In the drives of a robot arm's turntable, shoulder and elbow, this part holds the output bearing in line with the reducer; depths count from the output face. It takes a crossed roller bearing of 40 × 51 × 5 mm from 6 to 11 mm, which a ring with a 52 × 0.75 mm thread clamps from the front, and the front part of the reducer's fixed gear ring, 60 mm across, from 18 to 24.5 mm, with eight 3.4 mm holes on a 54 mm circle; the motor housing holds the rest of the ring from 22.3 mm on, and screws from there draw the stack together. Parts up to 43 mm across turn inside behind the bearing, the whole slides into a 62.05 mm bore and stays 0.5 mm behind the output face, the bearing passes on up to 36 N·m of tilting moment, and 60 are needed a year.

Every fit here is round, so the housing is turned from 6061 and anodised, with its outside at 62 mm to slide into the bore.

From the front comes the ring's thread. It is 52 mm across its roots and 52 - 1.08 × 0.75 = 51.19 mm across its crests, so the bearing slides past it with 0.19 mm to spare, to its 51.02 mm seat. A 48 mm shoulder behind supports the outer ring on 1.5 mm all round. Then a 45 mm bore leaves 1 mm round the turning parts.

The gear ring sits in a 60.02 mm recess from the rear. Its wall is only 1 mm thick, so nothing is pressed in. The wall ends at 22.1 mm, 0.2 mm short of the motor housing, so the screws clamp the gear ring and not the two housings.

Eight blind M3 threads take those screws. At 36 N·m the most loaded one sees 4 × 36 / (8 × 0.054) = 333 N.

CAD program (OpenSCAD, mm):

```openscad
// Large bearing housing.

$fn = 192;

d = 62;
nose = 62;
bearing_d = 51;
gear_d = 60;
gear_bore = 43;
gear_from = 18;
case_screw = 3;
case_circle = 54;
case_count = 8;
case_start = 22.5;

case_from = 0.5;
bearing_from = 6;
bearing_end = 11;
cup_from = 12;
case_split = 22.2;
fit = 0.02;
pitch = 0.5;  // M3
run_on = 2;  // pitches that the drill runs on under a thread
eps = 0.01;

thread = bearing_d + 1;
race = bearing_d + fit;
gear = gear_d + fit;
shoulder = bearing_d - 3;
web = -cup_from - 0.2;
end = 0.1 - case_split;

// Revolves corners (diameter, z) about the z axis.
module spun(profile) {
    rotate_extrude()
        polygon([for (p = profile) [p[0] / 2, p[1]]]);
}

// A blind thread, upwards from z = 0; the drill runs on under it and ends in its point.
module blind_tap(d, depth) {
    core = d - pitch;
    floor_z = depth + run_on * pitch;
    spun([
        [0, -eps], [d, -eps], [d, depth], [core, depth],
        [core, floor_z], [0, floor_z + 0.3 * core]
    ]);
}

module case_screws() {
    for (k = [0 : case_count - 1])
        rotate([0, 0, case_start + 360 * k / case_count])
            translate([case_circle / 2, 0, -gear_from])
                blind_tap(case_screw, web + gear_from);
}

module bearing_housing() {
    difference() {
        spun([
            [nose, -case_from - 0.5],
            [nose - 1, -case_from],
            [thread, -case_from],
            [thread, 0.1 - bearing_from],
            [race, -bearing_from],
            [race, -bearing_end],
            [shoulder, -bearing_end],
            [shoulder, web],
            [gear_bore + 2, web],
            [gear_bore + 2, -gear_from],
            [gear, -gear_from],
            [gear, end + 0.3],
            [gear + 0.6, end],
            [d, end]
        ]);
        case_screws();
    }
}

bearing_housing();
```
